Six of these wash the probes of a soil pH robot, 120 a year in all. Each must spray an electrode and a stirring paddle from one spot.

Heights are from the underside of a clear acrylic trough, where the nozzle begins. Water arrives there in a channel 7 mm wide. The nozzle passes through a 10.1 mm hole in the trough's floor, which is only 2.3 to 4.4 mm thick, and is joined there for good.

The two targets stand 14 mm to the rear of the nozzle's axis and 10.5 mm to either side: the electrode 12 mm across, the paddle 13 mm. An arm lowers them from above; at full depth the electrode's tip is at about 10 mm, and the paddle spans 12 to 24 mm. A dosing tube comes down almost overhead, to about 41 mm at its lowest.

The trough's rim is at 19 mm; dirty water must never get back into the feed. The pump gives 1.5 l/min at most, shared by all six.

Dirty water spills over the trough's rim at 19 mm, so I put the jets at 34 mm, 15 mm above any flood. The top ends at 39 mm, which leaves about 2 mm under the dosing tube at its lowest.

Clear acrylic rod of 10 mm fits the hole as bought and cements to the trough. It is sawn to length, faced and drilled. It also spans the 7 mm channel, so it stands on the channel's edges, which helps where the floor is thin.

A blind 5 mm bore, 36 mm deep, feeds two 0.8 mm jets. They point 37° to each side, at the electrode and the paddle. At full depth, though, they pass 10 mm over the paddle and meet the electrode 24 mm above its tip. So the pump must run while the arm sinks and rises, which draws the paddle and the electrode's tip through the jets. With twelve jets sharing the flow, each throws 2.08 ml/s / 0.503 mm² = 4.1 m/s. In the bore water moves at only 0.2 m/s, so little pressure is lost there. A 1 mm chamfer breaks the top edge.

CAD program (OpenSCAD, mm):

```openscad
// Rinse nozzle. One jet for the paddle and one for the electrode. They stand high above the drain, so no soil gets back into the channel.

$fn = 96;

NOZZLE_D = 10;
NOZZLE_L = 39;
NOZZLE_BORE = 5;
NOZZLE_DEEP = 36;
NOZZLE_Y = -14;
JET_D = 0.8;
JET_Z = 34;
PROBE_GAP = 21;
BOTH = [-1, 1];
CHAMFER = 1;
eps = 0.01;

// Directions of the jets, as angles around the nozzle
JETS = [for (s = BOTH) atan2(-NOZZLE_Y, s * PROBE_GAP / 2)];

module body() {
    rotate_extrude()
        polygon([
            [0, 0],
            [NOZZLE_D / 2, 0],
            [NOZZLE_D / 2, NOZZLE_L - CHAMFER],
            [NOZZLE_D / 2 - CHAMFER, NOZZLE_L],
            [0, NOZZLE_L]
        ]);
}

module nozzle() {
    difference() {
        body();
        translate([0, 0, -eps])
            cylinder(d = NOZZLE_BORE, h = NOZZLE_DEEP + eps);
        for (way = JETS)
            translate([0, 0, JET_Z])
                rotate([0, 90, way])
                    cylinder(d = JET_D, h = NOZZLE_D);
    }
}

nozzle();
```
